In a bale clamp, this part joins the right gripping blade, a 20 mm plate 520 mm high at its root, to two sliding carriers and forms the face that bales are pushed against. From the blade's gripping face, counted inward, and its lower edge, the carriers' middles lie 155 and 470 mm up, each with M12 holes 50 and 184 mm in and 14 mm above and below its middle; 6 mm packings lie between. The grip pushes the blade outward with up to 23.6 kN at 500 mm ahead of this face, a cylinder pulls it inward with as much 63 mm behind the face, nothing may stand proud of the face, and 200 are needed a year.

Grip and cylinder put 23.6 kN x 563 mm = 13.3 kN·m into the corner, half to each carrier. Across 134 mm between screw pairs that is 50 kN a pair, or 25 kN a screw, against about 46 kN of preload in an M12 of class 10.9.

If the tongue alone took that load, it would see 50,000 x 84 / (100 x 25² / 6) = 403 MPa where it leaves the upright strip. S355 would yield, so the plate is 25 mm wear steel of 450 HB, laser cut.

A 100 mm wide strip runs the blade's full height. Two tongues reach in to 205 mm and taper from 100 to 66 mm in height, as the bending falls off, with 10 mm radii at the inner corners.

The edge at the blade is bevelled 11 mm from both faces, leaving a 3 mm land, so that the weld goes right through. Counterbores 12.5 mm deep sink the 12 mm screw heads.

The part in CadQuery (millimetres):

```python
"""Right root plate."""

import cadquery as cq

MID_Z = 265
RAIL_PITCH, RAIL_SPAN = 95, 315  # between neighbours, and between the two rails of one arm
RAIL_ZS = [MID_Z + (a * RAIL_SPAN + b * RAIL_PITCH) / 2 for a in (1, -1) for b in (1, -1)]
ROOT_T = 25
ROOT_W, TONGUE_L, TONGUE_ROOT, TONGUE_TIP, TONGUE_R = 100, 205, 100, 66, 10
ARM_SCREWS = [(-along, up) for along in (50, 184) for up in (-14, 14)]
ARM_HOLE = 13.5
ARM_BORE = 20
ARM_SINK = 12.5
ROOT_BEVEL = 11  # from both faces at 45 degrees: the root plate is welded right through to the blade, and ground flush behind
ARM_RAILS = RAIL_ZS[0::2]  # the right arm
ROOT_H = ARM_RAILS[0] + TONGUE_ROOT / 2

root_holes = [(x, z + up) for z in ARM_RAILS for x, up in ARM_SCREWS]

outline = [(0, 0), (0, ROOT_H)]
for z in ARM_RAILS:
    edge = [(-ROOT_W, TONGUE_ROOT / 2), (-TONGUE_L, TONGUE_TIP / 2)]
    outline += [(x, z + up) for x, up in edge] + [(x, z - up) for x, up in reversed(edge)]
outline.append((-ROOT_W, 0))

# The corners of the tongues, without the ends of the plate
tongue_corners = cq.selectors.BoxSelector(
    (-TONGUE_L - 1, -1, 1), (-ROOT_W + 1, ROOT_T + 1, ROOT_H - 1)
)

plate = (
    cq.Workplane("XZ")
    .polyline(outline)
    .close()
    .extrude(-ROOT_T)
    .edges("|Y")
    .edges(tongue_corners)
    .fillet(TONGUE_R)
    .edges("|Z and >X")
    .chamfer(ROOT_BEVEL)
    .copyWorkplane(cq.Workplane("XZ"))
    .pushPoints(root_holes)
    .cboreHole(ARM_HOLE, ARM_BORE, ARM_SINK)
)

result = plate
```
